You have the top plate of a round robot, 450 mm across, on which customers mount equipment. Datum: its centre; x to the robot's left, y to the rear.

Threaded standoffs and ribs support it from below:
- M3 for customers: x = -93.5 and 62.5, in pairs 17.5 mm apart from y = -129, repeating every 48 mm, five pairs a row.
- M4 for customers: threes, 40 mm apart, 203 mm out at front, rear and sides.
- M3 for pins: (125.5, 62.5), (90.5, 62.5), (125.5, 118.5).
- M4 to hold the plate: (0, ±90), (0, ±180), (±180, 0), (±135, ±90).
- M2.5 to hold its rim: eight, evenly spaced from the x axis, at radius 219.5 mm.

A tray below opens upward, 222 x 66 mm with round ends, centred at y = 130. Load: 60 kg, or a person leaning with 300 N, 15 mm inside the rim. Hands and cloths touch it daily. 800 a year.

Everything this plate needs is an outline and holes, so it is a flat laser blank. I choose 2.28 mm S235: at the same gauge it is three times as stiff as aluminium and costs less, for about 2.6 kg.

The plate would give an M4 screw only three turns. It therefore has plain holes, 4.5 mm and 3.4 mm, over the standoffs that carry the threads. Those standoffs also hold it up: a person leaning on the front rim presses almost straight onto the front group of three.

Equipment must sit flat, so the ten M4 and eight M2.5 fixing screws are countersunk. The M4 countersinks go 1.5 mm deep, which leaves a short straight hole below instead of a knife edge.

The tray's opening is cut to the same 222 x 66 mm. Rim and cut-outs get a 0.3 mm edge break on the mill because people handle them; the program leaves these edges square, so the drawing must call for it.

The plate is then powder-coated. About 0.08 mm of coat on each wall would narrow holes of 3.2 mm and 4.3 mm to 3.04 mm and 4.14 mm, which leaves the screws almost no play to find the standoffs below. These holes are therefore cut at 3.4 mm and 4.5 mm; coated, they end at about 3.24 mm and 4.34 mm.

CAD program (build123d, mm):

```python
"""Deck."""

import math
from build123d import *

PLATE = 2.28
SUNK_SEAT = {2.5: (2.9, 5.5), 3: (3.4, 6.3), 4: (5.4, 8.4)}  # diameters of hole and countersink for each size of countersunk screw; at 90 degrees M4 goes 1.5 mm deep and M2.5 1.3 mm
R = 225
RIM_R = 219.5
RIM_SCREWS = [(RIM_R * math.cos(k * math.pi / 4), RIM_R * math.sin(k * math.pi / 4)) for k in range(8)]
RIB_X, RIB_PITCH, SPACER_R = 135, 90, 180
SPACERS = [(0, s * y) for s in (1, -1) for y in (RIB_PITCH, SPACER_R)] + [(s * SPACER_R, 0) for s in (1, -1)]
RIB_TOP_SCREWS = [(s * RIB_X, y) for s in (1, -1) for y in (-RIB_PITCH, RIB_PITCH)]
PAYLOAD_M3 = [(x, -129 + 48 * k + step) for x in (-93.5, 62.5) for k in range(5) for step in (0, 17.5)]
PAYLOAD_M4 = [p for s in (203, -203) for k in (-40, 0, 40) for p in ((s, k), (k, s))]
*DECK_PINS, LONG_PIN = [(x, y) for y in (62.5, 118.5) for x in (125.5, 90.5)]
RECESS_X = 78
RECESS_Y = 130
RECESS_R = 33
DECK_POSTS = {4: SPACERS + PAYLOAD_M4, 3: PAYLOAD_M3 + DECK_PINS, 2.5: RIM_SCREWS}  # standoffs under the deck's holes carry their threads
DECK_HOLES = [(3.4, DECK_POSTS[3]), (4.5, PAYLOAD_M4)]  # ISO 273, medium; the powder coat narrows them by about 0.16 mm


def sunk_seat(d):
    return [size / 2 for size in SUNK_SEAT[d]]


with BuildPart() as deck:
    with BuildSketch():
        Circle(R)
        with Locations((0, RECESS_Y)):
            SlotCenterToCenter(2 * RECESS_X, 2 * RECESS_R, mode=Mode.SUBTRACT)
        for d, places in DECK_HOLES:
            with Locations(*places):
                Circle(d / 2, mode=Mode.SUBTRACT)
    extrude(amount=-PLATE)
    for d, places in ((4, SPACERS + RIB_TOP_SCREWS), (2.5, RIM_SCREWS)):
        with Locations(*places):
            CounterSinkHole(*sunk_seat(d), counter_sink_angle=90)

result = deck.part
```
